- A fixed point in a switchgear cabinet to which cables are strapped with ordinary cable ties.
- Fixed for good to the inside of a 1.9 mm steel wall. No holes through the wall, which keeps out water.
- Largest bundle: three cables of 20.3 mm, about 42 mm across. They come from a gland whose axis is 48 mm off the wall, and then run along the wall.
- Smallest: one lead of 9 mm.
- At the tightest place, the edge of a mounting plate lies 15 mm to one side of the part's middle line.
- 1,000 a year.

Since the wall may not be pierced, the bridge is welded on. It is a strip of S235, 15.9 x 2 mm, bent into a hat with two feet of 25 mm. The strip is about as thick as the wall, so both heat alike in welding.

Its top stands 34.5 mm off the wall. The centre of the 42 mm bundle then lies about 56 mm off, within 8 mm of the gland's axis, so the stiff cables hardly have to bend sideways.

The cables lie along the top, which is 40 mm long between the legs' middles. A tie goes round the strip through the opening below, 38 mm wide and 32.5 mm high, with ample room for fingers.

The strip reaches 8 mm to either side of its middle line and clears the mounting plate. Four equal bends of 2 mm inner radius form it without a special tool.

The part in FreeCAD (millimetres):

```python
"""Tie bridge."""

import FreeCAD as App
import Part
from FreeCAD import Vector

IN = 25.4
BRIDGE_W, BRIDGE_T, BRIDGE_SPAN, BRIDGE_FOOT, BRIDGE_H = 5 / 8 * IN, 2, 40, 25, 34.5  # cables are tied to these


def bends(shape, heights):
    """The edges across the strip at the bends, at the given heights."""
    return [
        e for e in shape.Edges
        if abs(e.CenterOfMass.y) < 1e-4
        and abs(e.CenterOfMass.x) < BRIDGE_SPAN / 2 + BRIDGE_T
        and any(abs(e.CenterOfMass.z - h) < 1e-4 for h in heights)
    ]


x, low = BRIDGE_SPAN / 2, BRIDGE_T / 2
half = [
    (x - low, BRIDGE_H - BRIDGE_T),
    (x - low, 0),
    (x + BRIDGE_FOOT, 0),
    (x + BRIDGE_FOOT, BRIDGE_T),
    (x + low, BRIDGE_T),
    (x + low, BRIDGE_H),
]
points = [Vector(u, -BRIDGE_W / 2, v) for u, v in half + [(-u, v) for u, v in reversed(half)]]
strip = Part.Face(Part.makePolygon(points + points[:1])).extrude(Vector(0, BRIDGE_W, 0))

# inner radius of the bends, then the outer one
strip = strip.makeFillet(BRIDGE_T, bends(strip, [BRIDGE_T, BRIDGE_H - BRIDGE_T]))
strip = strip.makeFillet(2 * BRIDGE_T, bends(strip, [0, BRIDGE_H]))

result = strip
Part.show(result)
```
